Select the mains fuse for a 600 W power module and settle how it stands on the board.

The module draws up to 7.7 A at 90 V and takes a short inrush when switched on. On 250 V mains a dead short can drive 1500 A, which the fuse must break without bursting. It is never changed by the user.

Two board holes are reserved, 6 mm apart, for 0.8 mm leads, in a 1.6 mm board. Floor space is tight: a heat sink ends 5.5 mm from the line of the holes on one side, and the mains wires' terminals stand 8.5 mm from it on the other. Above the board there are 32 mm to an insulating film. Order quantity: 20,000 a year.

With little floor and 32 mm of height, the fuse stands upright. A 5 x 20 mm cartridge lying down would need more than 20 mm of board; standing, it takes about 9 x 5.4 mm.

I choose a ceramic type, T10A at 250 V, with a breaking capacity of 1500 A. A glass one of this size usually breaks far less. Ten amperes leave room over 7.7 A, and the slow characteristic lets the inrush pass.

It is soldered in by its leads, since the user never changes it. The lower lead goes straight down. The upper one is bent over in a hairpin that peaks 24.4 mm above the board, and returns to the second hole 6 mm away. That leaves 2.9 mm between the wire and the fuse's body, and 7.6 mm under the film.

The part in CadQuery (millimetres):

```python
"""Fuse. It stands upright, and its upper lead is bent back down to the board."""

import cadquery as cq

PCB = 1.6
LEADS = [(0, 0, 0.8), (6, 0, 0.8)]

(_, _, d), (pitch, _, _) = LEADS
radius = 2

hairpin = (
    cq.Workplane("XZ")
    .moveTo(0, 21)
    .lineTo(0, 24 - radius)
    .tangentArcPoint((radius, 24), relative=False)
    .lineTo(pitch - radius, 24)
    .tangentArcPoint((pitch, 24 - radius), relative=False)
    .lineTo(pitch, 0)
)
wire_form = cq.Workplane("XY", origin=(0, 0, 21)).circle(d / 2).sweep(hairpin)

leads = (
    cq.Workplane("XY")
    .pushPoints([(x, y) for x, y, _ in LEADS])
    .circle(d / 2)
    .extrude(-(PCB + 1.2))
)

fuse = cq.Workplane("XY").circle(2.7).extrude(21.5).union(wire_form).union(leads)

result = fuse
```
